A robot's vertical lift screw hangs from a bearing pair at its upper end. Please design the block that holds this pair on the column.

Datum: the screw's axis and the top plane of the bearings.
- Bearing pair: 12 x 32 x 20 mm overall. A flat plate with a 26 mm hole lies on the top plane and keeps the outer rings down; it has four M4 screws at ±18 mm fore and aft, ±12 sideways.
- Screw below the bearings: 16 mm.
- Column: a flat seat 32 mm behind the axis, in a channel 66 mm wide. M6 threads at ±23 mm sideways, 7.5 and 20.5 mm below the top plane.
- A rubber stop ring, 29 mm outside and 17 inside, is bonded underneath, 28 mm below the top plane.
- A moving plate passes 32 mm ahead of the axis.

Load along the screw: 600 N standing, 4 kN in peaks. Dry, indoors. 50 a year.

Four kilonewtons on a 32 mm lever want a stiff, short block, and 50 a year want no tooling. So it is milled from 6061-T6, from three sides, as 62 x 60 x 28 mm. That leaves 3 mm to each wall of the channel and 2 mm to the moving plate.

The bearing seat is bored from above, 20 mm deep and 31.99 mm wide, so the outer rings sit 0.01 tight. Below it a 24 mm hole, which narrows to 17 mm, leaves a lip 8 mm thick under the outer rings, clear of the inner rings and the screw. At 4 kN the lip shears at 4,000 / (π x 32 x 8) = 5 MPa.

The seat is as deep as the pair's nominal width, but each bearing of a matched pair may be 0.25 mm narrower, and then the flat plate lies on the block and doesn't reach the outer rings. So a steel shim ring, 26 x 31.8 mm to drop into the seat, goes on them under the plate. It is picked once the pair is in, to stand 0.05 mm proud of the block: with both bearings at their narrowest it is 0.55 mm thick. The model doesn't have this shim ring: it is a part of its own, to be ordered with the block.

The four M6 screws run the whole depth of the block, from front to seat. Their heads bear 10 mm below the front, so nothing stands out toward the moving plate. Between screw holes and bearing seat there is 3.7 mm of metal. The underside is flat, and has to back the stop ring: a 24 mm hole right through would leave only the outer 2.5 mm of the ring's 6 mm width on metal, and a hard stop would push the rest up round the screw. So the 24 mm hole ends 3 mm below the bearing seat and goes on at 17 mm. That backs the whole ring, and clears the screw by 0.5 mm all round.

CAD program (CadQuery, mm):

```python
"""Screw head. The screw hangs from the pair of angular contact bearings in this block.

z = 0 is the block's underside, 28 mm below the top plane of the bearings; x points back to the column."""

import cadquery as cq

SPINE_BLOCK_SEAT = 60
RETAINER_SCREWS = [(x, y) for x in (-18, 18) for y in (-12, 12)]
SCREW_X = 28
BLOCK_BOLT_Y = 23
HEAD_HIGH = 28
THRUST = (12, 32, 20)
PITCH = {4: 0.7}
CLEAR = {6: 6.6}
CAP_HEAD = {6: 10}
LEAD_IN = 0.4
TIGHT = 0.01  # what the seat is under the bearings' outer rings

head = (
    cq.Workplane("XY", origin=(-30, 0, 0))
    .box(30 + SPINE_BLOCK_SEAT - SCREW_X, 60, HEAD_HIGH, centered=(False, True, False))
    .edges("|Z")
    .fillet(3)
)

# a shim ring on the outer rings makes up what the pair is narrower
head = head.faces(">Z").workplane(origin=(0, 0, HEAD_HIGH)).hole(THRUST[1] - TIGHT, THRUST[2])
head = head.faces(">Z").edges(cq.selectors.RadiusNthSelector(-1)).chamfer(LEAD_IN)

# clear of the inner rings
head = head.faces(">Z").workplane(origin=(0, 0, HEAD_HIGH)).hole(24, THRUST[2] + 3)

# as wide as the stop ring's bore, so that the underside backs the whole ring
head = head.faces(">Z").workplane(origin=(0, 0, HEAD_HIGH)).hole(17)

# counterbored holes for the M6 head bolts
head = (
    head.faces("<X")
    .workplane(origin=(-30, 0, HEAD_HIGH / 2))
    .rarray(2 * BLOCK_BOLT_Y, 13, 2, 2)
    .cboreHole(CLEAR[6], CAP_HEAD[6] + 1, 10)
)

# M4 threads for the retainer, with the core drilled three pitches deeper
head = (
    head.faces(">Z")
    .workplane(origin=(0, 0, HEAD_HIGH))
    .pushPoints(RETAINER_SCREWS)
    .cboreHole(4 - PITCH[4], 4, 8.5, 8.5 + 3 * PITCH[4])
)

result = head
```
